A 3 kg syringe head hangs on the front of an arm and has to come off by hand. I need the pin on the head by which a clamping screw pulls it against the arm.

Distances run from the joint face into the arm. The pin stands on a 5 mm plate; nothing may protrude from that plate's other side. It enters a bore 12.5 mm across and 24 mm deep. The clamping screw is a hardened M6 with a 45° cone and a 1.6 mm flat tip. It comes down from above, square to the pin, its axis 15 mm in. Two separate locating pins, 9 mm long, do the aligning, and they must not be the first to touch. The head pulls with 100 N in use and 850 N in an end-stop crash; a hand-tight screw presses with about 400 N. The joint is opened many times. 400 a year.

The cone will rub the same spot at every change, so I turn the stud from 420 stainless steel and harden it.

It is 12 mm across, with 0.25 mm of play all round, so it leaves aligning to the locating pins. At 23 mm it enters 14 mm before they do, and a tapered nose finds the bore.

A groove from 11.7 mm, with a 5 mm core, takes the screw. Its far flank starts at 15.5 mm and rises at 45°, matching the cone. The screw's axis lies just short of it, so pressing down drives the stud deeper and closes the joint. Without friction 400 N down gives as much pull, against 100 N in use. A crash loads the flank 5 mm past the groove's start and 4 mm off the axis: 850 × 9 / 12.3 = 620 MPa of bending in the core, which hardened 420 stands only without a notch. Sharp inner corners in the groove would more than double that stress where it peaks, and could crack in hardening. So the corner at 11.7 mm has a 1 mm radius, which keeps the peak to about 1.5 × 620 = 930 MPa against a yield of some 1300 MPa. The corner at 15.5 mm has a 0.5 mm radius, which stays clear of the cone.

An M5 thread, 6 mm deep, in the base takes a countersunk screw that lies flush in the plate.

CAD program (OpenSCAD, mm):

```openscad
// Draw stud.

$fn = 96;

PITCH = [[2.5, 0.45], [3, 0.5], [4, 0.7], [5, 0.8], [6, 1]];  // ISO 261 threads
STUD_D = 12;
STUD_L = 23;
STUD_NECK = 5;
STUD_GROOVE = [11.7, 15.5];
STUD_ROOTS = [1, 0.5];  // radii of the groove's inner corners: sharp ones would notch the hardened core
eps = 0.01;


function arc(centre, r, from, to, steps) =
    [for (i = [0:steps]) let (a = from + (to - from) * i / steps) centre + r * [cos(a), sin(a)]];


module bore(d, depth) {
    translate([0, 0, -eps])
        cylinder(d = d, h = depth + eps);
}


// A blind thread, with the core hole three pitches deeper.
module tapped(size, depth) {
    pitch = lookup(size, PITCH);
    bore(size, depth);
    bore(size - pitch, depth + 3 * pitch);
}


module stud_profile() {
    r = STUD_D / 2;
    neck = STUD_NECK / 2;
    near = STUD_GROOVE[0];
    far = STUD_GROOVE[1];
    near_r = STUD_ROOTS[0];
    far_r = STUD_ROOTS[1];
    polygon(concat(
        [[0, 0], [r, 0], [r, near]],
        arc([neck + near_r, near + near_r], near_r, 270, 180, 24),
        arc([neck + far_r, far - far_r * tan(22.5)], far_r, 180, 135, 12),  // runs into the 45 degree flank
        [[r, far + r - neck], [r, STUD_L - 3], [r - 2, STUD_L], [0, STUD_L]]
    ));
}


// Its base, z = 0, lies in the joint face, and z runs into the arm. It enters before the locating pins.
// The clamping screw's cone bears on the groove's flank and draws the head against the arm.
module draw_stud() {
    difference() {
        rotate_extrude()
            stud_profile();
        tapped(5, 6);
    }
}


draw_stud();
```
